People who work near an industrial servo motor must see a warning on its side.

- Surface: a flat, painted aluminium flank. The free field is 52 mm along the motor and 60 mm high, between two grooves.
- The sign is the usual warning triangle, point up, readable from arm's length.
- The motor runs hot, and the label may meet oil and cleaning rags. It must stay on and stay legible for the motor's life.
- It may not stand out enough to catch on anything.
- One on each motor, 12,000 a year.

Polyester film stands heat, oil and wiping better than paper, and a self-adhesive back needs no holes in the housing. At 0.1 mm it lies almost flush with the paint.

The label is cut to the triangle itself, so its outline already reads as a warning. The sides are 24 mm before rounding. That is large enough to read close up, and it leaves wide margins in the 52 x 60 mm field, so it can be stuck on by hand without touching a groove.

The corners are rounded to 1 mm, because a sharp tip is where a rag would first lift the film. The shape is cut from yellow film on a steel-rule die.

A plain yellow triangle doesn't tell anyone that the motor is hot. So before it is cut, the film is screen-printed in black with a border 1.5 mm wide and the hot-surface symbol, ISO 7010 W017, in a two-part ink that stands heat, oil and wiping. The border is printed 1 mm past the cut, so that a die slightly out of line leaves no yellow edge outside it.

The model, in FreeCAD:

```python
"""Warning label."""

import math
import FreeCAD as App
import Part
from FreeCAD import Vector

FILM = 0.1  # yellow polyester, printed in black with the border and the hot-surface symbol before it is cut
WARNING = 24


def polar(r, angle):
    return Vector(r * math.cos(math.radians(angle)), r * math.sin(math.radians(angle)), 0)


def warning_label_outline():
    """An equilateral triangle with rounded corners."""
    radius = 1
    arcs = []
    for k in range(3):
        angle = 90 + 120 * k
        center = polar(WARNING / math.sqrt(3) - 2 * radius, angle)
        arcs.append([center + polar(radius, angle + turn) for turn in (-60, 0, 60)])
    edges = []
    for k in range(3):
        edges.append(Part.Arc(*arcs[k]).toShape())
        edges.append(Part.LineSegment(arcs[k][2], arcs[(k + 1) % 3][0]).toShape())
    return Part.Face(Part.Wire(edges))


label = warning_label_outline().extrude(Vector(0, 0, FILM))

result = label
Part.show(result)
```
